Background: a small soccer robot keeps a golf ball at its front by spinning it backwards. This part is the surface that touches the ball.
- It sits on a steel shaft whose core is 6 mm across and 78 long, with its axis 37 mm above the carpet.
- The side plates' inner faces are 80 mm apart, centred on the core, and do not turn.
- A motor, 22 mm across, lies parallel to the shaft, 19.5 mm from it.
- The ball is 43 mm across, weighs 46 g, and may arrive anywhere along the width.
- Speed 9,000 rpm; torque 14 mN m; a hard pass hits with 250 N.
- Indoor use on carpet, with dust and fibres.
- Twelve a year, and spares should be cheap.

Grip on a smooth, hard ball matters most, so the part is natural rubber. A plain length of extruded tube is enough: it is cut to length, glued to the shaft, and cheap to replace.

The outside diameter is 15 mm. The motor's shell leaves room for a radius of 8.5, and 7.5 keeps 1 mm between them. At that radius the surface runs at 942 rad/s × 7.5 mm = 7.1 m/s and can drag the ball's skin round with 14/7.5 = 1.9 N.

The bar touches the ball 32° above its middle, so it spins the ball and also presses it to the carpet. Only 1.9 × sin 32° = 1.0 N of the drag points back toward the robot, and the bar's own pressure pushes the ball away; it is the backspin's grip on the carpet that drives the ball back against the bar.

The bore is 6 mm, which leaves a 4.5 mm wall to soften a hard pass before it reaches the steel. The tube is 78 mm long, as long as the core, and ends 1 mm short of each side plate.

The part in build123d (millimetres):

```python
"""Dribbler bar. It is drawn standing: its axis is Z, and one end is at z = 0."""

from build123d import *

BAR_D = 15
BAR_L = 78
BAR_CORE_D = 6


def outline(points):
    """A polygon that faces up, whichever way round its corners are given."""
    area = sum(a[0] * b[1] - b[0] * a[1] for a, b in zip(points, points[1:] + points[:1]))
    return points if area > 0 else points[::-1]


def section(points):
    """A half section of (radius, z), to be revolved about Z."""
    return Plane.XZ * Face(Wire.make_polygon(outline(points)))


def ring_section(inner, outer, height, edge=0):
    r, R = inner / 2, outer / 2
    if not edge:
        return section([(r, 0), (R, 0), (R, height), (r, height)])
    return section([(r + edge, 0), (R, 0), (R, height), (r + edge, height), (r, height - edge), (r, edge)])


inner = BAR_CORE_D
outer = BAR_D
height = BAR_L

with BuildPart() as part:
    revolve(ring_section(inner, outer, height), Axis.Z)

result = part.part
```
